Seal between a small metal housing and the plate above it, in a machine where solvents are spilt. It stops what seeps down a narrow gap round the housing's collar.

From the collar's centre, in mm:
- Collar: 18 x 17, corners rounded by 6. It rises through a hole in the plate that is 0.3 larger all round.
- The housing has a recess round the collar, 0.8 deep. Its outline is 26 x 25, 25 in y, with corners rounded by 10. In x it runs out at both sides of the housing, which is 24 wide.
- Beyond the recess the housing seats on the plate, metal to metal, so the fitted height is fixed at 0.8.
- Two M3 screws at y ±15.5 draw it together.
- Isopropanol, ethanol, PGMEA and resist, at room temperature.
- It is fitted once, by hand, from above.
- Need: 150 a year.

A gap of only 0.8 between hard, flat faces suits a thin solid rubber; sponge would be too coarse at this size. Soft EPDM stands up to the alcohols, and meets the other solvents only as a spill.

The sheet is 1.0 thick, so the metal seat squeezes it by 20%. The inner outline is the collar's own, 18 x 17, and the collar centres it during fitting. The band is 3 wide: ten times the 0.3 gap that it covers. It is 24 x 23 outside, flush with the housing's sides.

Rubber keeps its volume. Squeezed from 1.0 to 0.8, a band of 3 spreads to 3 / 0.8 = 3.75. The recess leaves 1 beyond it at front, back and corners, so it doesn't jam there and hold the metal faces apart. It is laser-cut from sheet, since 150 pieces don't pay for a die.

The part in CadQuery (millimetres):

```python
"""Lock gasket. The collar's centre lies at y = -2.5; z = 0 is the gasket's underside."""

import cadquery as cq

STRIKER_SLOT = (15, 14)
STRIKER_SLOT_Y = -2.5
STRIKER_SLOT_R = 4.5
KERB_W = 1.5
LOCK_GASKET_W = 3
LOCK_GASKET_T = 1


def striker_slot(height, over=0):
    """A block that fills the opening inside the housing's collar, or one larger by `over` all round."""
    length, width = [size + 2 * over for size in STRIKER_SLOT]
    return (
        cq.Workplane("XY", origin=(0, STRIKER_SLOT_Y, 0))
        .rect(length, width)
        .extrude(height)
        .edges("|Z")
        .fillet(STRIKER_SLOT_R + over)
    )


result = striker_slot(LOCK_GASKET_T, KERB_W + LOCK_GASKET_W).cut(
    striker_slot(LOCK_GASKET_T, KERB_W)
)
```
